- Holds a patient table's accessory rail away from the table's frame, so that clamps can reach behind the rail.
- Distances from the table's middle: frame's side 245 mm, rail's inner face 270 mm. The rail is a 25 x 10 mm stainless steel bar on edge.
- An M8 screw passes through rail and spacer into the frame, and presses them together with about 20 kN.
- Clamps slide along the whole rail. Their lips reach 4 mm behind it and leave a slot 18 mm high, centred on the screws.
- A lead shield that swings out from the rail twists it with up to 33 N m at the nearest screw.
- Wiped daily with disinfectant.
- 3,600 a year.

The 18 mm slot sets the upper limit: at 16 mm outside, a clamp slides past with 1 mm to spare above and below. The twist sets the lower one, so I stay close to that limit.

With a 9 mm bore for the M8 screw, the ring is 137 mm² in area. Under 20 kN it carries 146 MPa, and the twist of 33 N m adds 91 MPa at its edge. That makes 237 MPa, which 6061-T6 bears with its yield of about 275 MPa. The joint starts to gap when the moment exceeds the screw's force times 2.6 mm, the core of this ring: 52 N m, against the 33 N m that the shield brings.

The length is 270 − 245 = 25 mm, ample for lips that need 4 mm. All that remains is a tube with two square cuts, so it is sawn from stock, and either end can face the rail. Left bare, though, the aluminium would pit where disinfectant stands between it and the stainless rail. So it is anodised 15 µm thick and sealed, and this after sawing, so that the cut ends are coated too.

The model, in build123d:

```python
"""Rail spacer. It stands on the frame's side at z = 0, and z points out to the rail."""

from build123d import *

FRAME_HALF = 245
SIDE_RAIL_Y = 280
UP = (0, 0, 1)


def disc(d, u=0, v=0):
    return Face(Wire.make_circle(d / 2, Plane((u, v, 0))))


def plan(sketch, z0, z1, mode=Mode.ADD):
    """A sketch in x and y, extruded from z0 to z1."""
    extrude(Plane.XY.offset(z0) * sketch, amount=z1 - z0, dir=UP, mode=mode)


def make_tube_piece(d, wall, z0, z1):
    """A tube of outside diameter d, from z0 to z1."""
    with BuildPart() as tube:
        plan(disc(d) - disc(d - 2 * wall), z0, z1)
    return tube.part


RAIL_SPACER = (16, 3.5, 0, SIDE_RAIL_Y - 10 - FRAME_HALF)  # 6061-T6, anodised 15 µm and sealed after sawing

result = make_tube_piece(*RAIL_SPACER)
```
